This half of a hair curler's housing faces the user's head and must close over live boards already fixed in the other half. Millimetres from the tail, axis z, parting y=0, this half at −y.

- Skin radius@z: 13.5@21.5, 16.4@80, 16.1@118, 18.7@148, 27.4@175, 32.9@208, 34.2@269, 40.2@287
- Notched top edge (x,z): (0,239.5), (8,247.5), (20,266), (42,283.5)
- Boards y=1–2.6; edge tabs 3.8 long, tips x=±10.6 at z=40, ±12.1 at z=84.5 and 135
- Other half: seam step 1.4 deep, outer wall 1.05; sockets for Ø1.8 pins, x=±31.8, z=268, with crush ribs Ø1.6 across
- Frame: Ø51, z=180–184.6; lug faces y=−1.5
- Two 2.2×13 screws, x=±19.6, z=171.5, hidden by Ø6 plugs
- Liner slot 8.1×1.4, y=−23, z=195
- Cord neck Ø8, z=14–16.3, 100 N
- Swivel plate: Ø22.4, z=24.3–26.3, notched at y=−11.2
- Tail cone bore Ø21.3, keys x=±3; two snap hooks at y=0, x=±6.9 to ±8.1, barbs 0.5 inward at z=16.3
- Seam prised with 50 N
- Moulds: slides, no lifters
- 200,000 yearly

Flame-retardant PC, moulded across the axis and painted, suits a 2.2 mm wall over live boards.

The long grip seam has to stay shut without visible screws. Catches in the other half's wall would be undercuts that need lifters, so six hooks snap over the boards' tabs instead. Each is 7.6 mm wide and 1.2 mm thick, stands free of the wall and has a 4 mm window for its tab. A slide along each seam forms the windows. Each hook overlaps its tab by 0.6 mm.

A lip 1.2 mm high and 1.05 mm thick runs inside the other half's step, so a slightly prised seam still shows no gap. Pins with tapered ends hold the seam shut near the top edge.

Two stepped wells seat the screw heads 3.5 mm from the parting, then widen to 6 mm for the plugs. The bore is straight for 3 mm, where the plugs grip.

The model, in FreeCAD:

```python
"""Head-side shell."""

from math import hypot, radians, tan
import FreeCAD as App
import Part
from FreeCAD import Vector

WALL, PLAY, DRAFT = 2.2, 0.1, 1
CONE_H = 19
RING_TOP = 21.5
PROFILE = [(RING_TOP, 13.5), (30, 14.6), (50, 15.9), (80, 16.4), (118, 16.1), (132, 16.5), (148, 18.7), (157, 21.1), (175, 27.4),
           (184, 30.1), (194, 32), (208, 32.9), (232, 33.2), (256, 33.5), (269, 34.2), (279, 36.6), (287, 40.2), (296, 45)]  # height, radius
PETAL_SEAM = [(33, 277), (42, 283.5)]  # x, height of the shells' edge
NOTCH_SEAM = [(0, 239.5), (4, 241.2), (8, 247.5), (13, 257.3), (20, 266), (26.5, 272.2)]
PLUG_X, PLUG_Z, PLUG_D = 19.6, 171.5, 6
PLUG_SEAT, PLUG_GRIP = 9, 3
LAP, LAND, LAP_Z = 1.2, 1.15, 30  # the lip between the shells, and the wall left beside it
PIN_X, PIN_Z, PIN_D, PIN_L = 31.8, 268, 1.8, 4  # pins that hold the petals shut
CATCHES = [(40, 9.9), (84.5, 11.4), (135, 11.4)]  # height, and the board's half width there
CATCH_W, CATCH_T, CATCH_EYE, CATCH_NOSE, CATCH_TAB = 7.6, 1.2, 4, 1.8, 0.7
LUG_T, HEAD_SEAT = 3, 3.5  # frame lug between the screw bosses, and where the screw heads bear
SPIGOT_R, SPIGOT_Z, GATE_X = 10.6, 14.2, 9.3  # the shells' end under the cone
SPLINE_X, SPLINE_Y = 3, 9.1  # four ribs that key the cone to the shells, so a twist spares its hooks
HOOK_X = 6.9
HOOK_T = 1.2
HOOK_W = 4.8
BARB = 0.5
RIB = 1.4
MOTOR_Z = 180
FRAME_R = 25.5
FRAME_RIM = 4.6
CLEAR = 2.4
HEAD_WELL = 4.5
ROTOR_R = 22.5
RUN_GAP = 0.7
LINER_T = 1.7
TONGUE_Z = 195
TONGUE_W = 8
LINER_HOLE = ROTOR_R + RUN_GAP
BOARD_Y, BOARD_T, BOARD_W = 1, 1.6, 26
BOARD_TOP = BOARD_Y + BOARD_T
POWER_RIB_Z = 66
LEDGE_Z, FLOAT = RING_TOP + WALL, 0.6  # the plate floats with the cord, so a pull goes into the groove and leaves the contacts shut
PLATE_Z = LEDGE_Z + FLOAT
PLATE_T = 2
GROOVE_R = 4


def eased(rows, x):
    """The value at x on a smooth curve through the rows that never overshoots them."""
    rates = [(b[1] - a[1]) / (b[0] - a[0]) for a, b in zip(rows, rows[1:])]
    slopes = [rates[0], *(2 * p * q / (p + q) if p * q > 0 else 0 for p, q in zip(rates, rates[1:])), rates[-1]]
    k = sum(row[0] < x for row in rows[1:-1])
    step = rows[k + 1][0] - rows[k][0]
    t = (x - rows[k][0]) / step
    return rows[k][1] + step * t * (rates[k] * t * (3 - 2 * t) + slopes[k] * (1 - t) ** 2 - slopes[k + 1] * t * (1 - t))


def radius(z, inset=0):
    """The housing's radius at that height, inset under its skin."""
    return eased(PROFILE, z) - inset * hypot(1, (eased(PROFILE, z + 2) - eased(PROFILE, z - 2)) / 4)


def skin(inset, bottom=RING_TOP):
    top = PROFILE[-1][0]
    return [(radius(z, inset), z) for z in (bottom + (top - bottom) * k / 54 for k in range(55))]


def curve(points):
    """A smooth edge through points (x, height) on the parting plane."""
    spline = Part.BSplineCurve()
    spline.interpolate([Vector(x, 0, z) for x, z in points])
    return spline.toShape()


def lines(*points):
    """Straight edges from point to point (x, height) on the parting plane."""
    return Part.makePolygon([Vector(x, 0, z) for x, z in points]).Edges


def body(inset):
    """The housing as a solid, inset under its skin."""
    line = skin(inset)
    outline = Part.Wire([curve(line), *lines(line[-1], (0, line[-1][1]), (0, RING_TOP), line[0])])
    return Part.Face(outline).revolve(Vector(0, 0, 0), Vector(0, 0, 1), 360)


def over_seam():
    """All that lies above the edge of the shell."""
    root, tip = PETAL_SEAM
    edge = [(x, eased(NOTCH_SEAM + PETAL_SEAM, abs(x))) for x in (root[0] * k / 12 for k in range(-12, 13))]
    outline = Part.Wire([
        curve(edge),
        *lines(edge[-1], tip, (60, tip[1]), (60, 310), (-60, 310), (-60, tip[1]), (-tip[0], tip[1]), edge[0]),
    ])
    return Part.Face(outline).extrude(Vector(0, -60, 0))


def post(side, x, y, z, wide, high=None, reach=34, taper=-DRAFT):
    """A drafted boss (round) or rib (wide x high) that starts at y and runs toward that side."""

    def section(at, grow=0):
        if high:
            u, v = (wide + grow) / 2, (high + grow) / 2
            corners = [(-u, -v), (u, -v), (u, v), (-u, v), (-u, -v)]
            return Part.makePolygon([Vector(x + a, at, z + b) for a, b in corners])
        return Part.Wire([Part.makeCircle((wide + grow) / 2, Vector(x, at, z), Vector(0, side, 0))])

    foot = section(y)
    if taper == 0:
        return Part.Face(foot).extrude(Vector(0, side * reach, 0))
    return Part.makeLoft([foot, section(y + side * reach, -2 * reach * tan(radians(taper)))], True)


def lap_strip(start, end, depth, short=0):
    """The inner part of the wall along both seams, from the parting toward +y."""
    outer, inner = skin(start, LEDGE_Z), skin(end, LEDGE_Z)
    span = Part.makeBox(100, 10, PIN_Z - 5 - 2 * short - LAP_Z, Vector(-50, -5, LAP_Z + short))
    outline = Part.Wire([curve(outer), *lines(outer[-1], inner[-1]), curve(inner), *lines(inner[0], outer[0])])
    strip = Part.Face(outline).extrude(Vector(0, depth, 0)).common(span)
    return strip.fuse(strip.mirror(Vector(0, 0, 0), Vector(1, 0, 0)))


def catch_eye(side, z, x, reach=6):
    """The window in a seam hook, which a tab of the board snaps into."""
    return post(1, side * (x + reach / 2 - 1), BOARD_Y - 2 * PLAY, z, reach, CATCH_EYE, reach=BOARD_T + 2.5 * PLAY, taper=0)


def seam_hook(side, z, x):
    """It stands free of the wall, and springs outward as its ramp meets the tab."""
    face, root, tip = x + PLAY, -10, BOARD_TOP + CATCH_NOSE
    corners = [(face - 0.15, root), (face + CATCH_T + 0.15, root), (face + CATCH_T, tip), (face + CATCH_TAB, tip), (face, BOARD_TOP + 0.4)]
    outline = Part.makePolygon([Vector(side * u, y, z - CATCH_W) for u, y in corners + corners[:1]])
    hook = Part.Face(outline).extrude(Vector(0, 0, 2 * CATCH_W))
    return hook.common(post(-1, side * face, tip, z, 6, CATCH_W, reach=tip - root, taper=-DRAFT / 2))


def half_shell(bosses):
    """The wall of the shell with its tail spigot, its ribs and its bosses."""
    outer, inner = skin(0), skin(WALL, LEDGE_Z)
    shell = post(-1, 0, -9, PLATE_Z + PLATE_T + FLOAT + RIB / 2, 7, RIB)  # over the swivel plate
    ribs = [post(-1, 0, -10, PLATE_Z + PLATE_T / 2, 1.6, PLATE_T + 2 * FLOAT + 1)]  # its key
    for z in (MOTOR_Z - PLAY - RIB / 2, MOTOR_Z + FRAME_RIM + PLAY + RIB / 2):
        ribs.append(post(-1, 0, 2.5 - FRAME_R, z, 12, RIB))  # groove for the frame's rim
    ribs.append(post(-1, 0, -(LINER_HOLE + PLAY), TONGUE_Z, TONGUE_W, RIB))  # tongue that holds the liner
    ribs.append(post(-1, 0, -(LINER_HOLE + LINER_T + PLAY), TONGUE_Z, RIB, 5))
    for x in (-1, 1):
        ribs += [
            post(-1, x * BOARD_W / 2, BOARD_Y - 3 * PLAY, POWER_RIB_Z, 5, RIB),  # slot for the power board
            post(-1, x * PIN_X, 0, PIN_Z, PIN_D + 2.4),
            post(-1, x * (PLUG_X + 4.5), -(LUG_T / 2 + 0.5), PLUG_Z, 6, RIB),  # ties the screw boss to the wall
        ]
    shell = shell.multiFuse(bosses + ribs).common(body(WALL / 2))

    outline = Part.Wire([
        curve(inner),
        *lines(inner[-1], outer[-1]),
        curve(outer),
        *lines(outer[0], (SPIGOT_R, RING_TOP), (SPIGOT_R, SPIGOT_Z + 1.8), (SPIGOT_R - 0.6, SPIGOT_Z + 0.3), (GROOVE_R + 0.2, SPIGOT_Z),
               (GROOVE_R + 0.2, SPIGOT_Z + 1.8), (SPIGOT_R - 1.8, SPIGOT_Z + 2), (SPIGOT_R - 1.8, LEDGE_Z), inner[0]),
    ])
    wall = Part.Face(outline).revolve(Vector(0, 0, 0), Vector(0, 0, -1), 180)
    shell = shell.fuse(wall).cut(over_seam())

    spigot = Part.makeCylinder(SPIGOT_R - 1, LEDGE_Z - SPIGOT_Z, Vector(0, 0, SPIGOT_Z))
    shell = shell.fuse(post(-1, 0, 1.5 - SPLINE_Y, SPIGOT_Z + 4.5, 2 * SPLINE_X + 4.4, 7).common(spigot))  # backs the keyways
    for x in (-SPLINE_X, SPLINE_X):
        shell = shell.cut(post(-1, x, PLAY - SPLINE_Y, CONE_H - 3, RIB + PLAY, 6.2, reach=3))
    shell = shell.fuse(post(-1, GATE_X, 0, SPIGOT_Z + 0.5, 1.4, 1, reach=1.9, taper=0))  # flat for the gate
    slot_x = HOOK_X + (HOOK_T + BARB) / 2
    length, width, height = HOOK_T + BARB + PLAY, HOOK_W - 1, 2.6
    for x in (-slot_x, slot_x):  # slots for the cone's hooks
        shell = shell.cut(Part.makeBox(length, width, height, Vector(x - length / 2, -width / 2, SPIGOT_Z + 1 - height / 2)))
    return shell


bosses = [post(-1, x, -y, PLUG_Z, d + 2.4) for x in (-PLUG_X, PLUG_X) for y, d in ((LUG_T / 2, HEAD_WELL), (PLUG_SEAT - 1.4, PLUG_D))]
shell = half_shell(bosses + [seam_hook(side, *catch) for side in (-1, 1) for catch in CATCHES])
shell = shell.fuse(lap_strip(LAND, WALL, LAP, 0.3))
for side in (-1, 1):
    for catch in CATCHES:
        shell = shell.cut(catch_eye(side, *catch))
for x in (-1, 1):
    shell = (
        shell
        .fuse(post(1, x * PIN_X, 0, PIN_Z, PIN_D, reach=PIN_L - 0.5, taper=0))
        .fuse(post(1, x * PIN_X, PIN_L - 0.5, PIN_Z, PIN_D, reach=0.5, taper=30))
        .cut(post(-1, x * PLUG_X, 0, PLUG_Z, CLEAR, taper=0))
        .cut(post(-1, x * PLUG_X, -HEAD_SEAT, PLUG_Z, HEAD_WELL))
        .cut(post(-1, x * PLUG_X, -PLUG_SEAT, PLUG_Z, PLUG_D, reach=PLUG_GRIP, taper=0))  # grips the plug
        .cut(post(-1, x * PLUG_X, -PLUG_SEAT - PLUG_GRIP, PLUG_Z, PLUG_D))
    )

result = shell.removeSplitter()
Part.show(result)
```
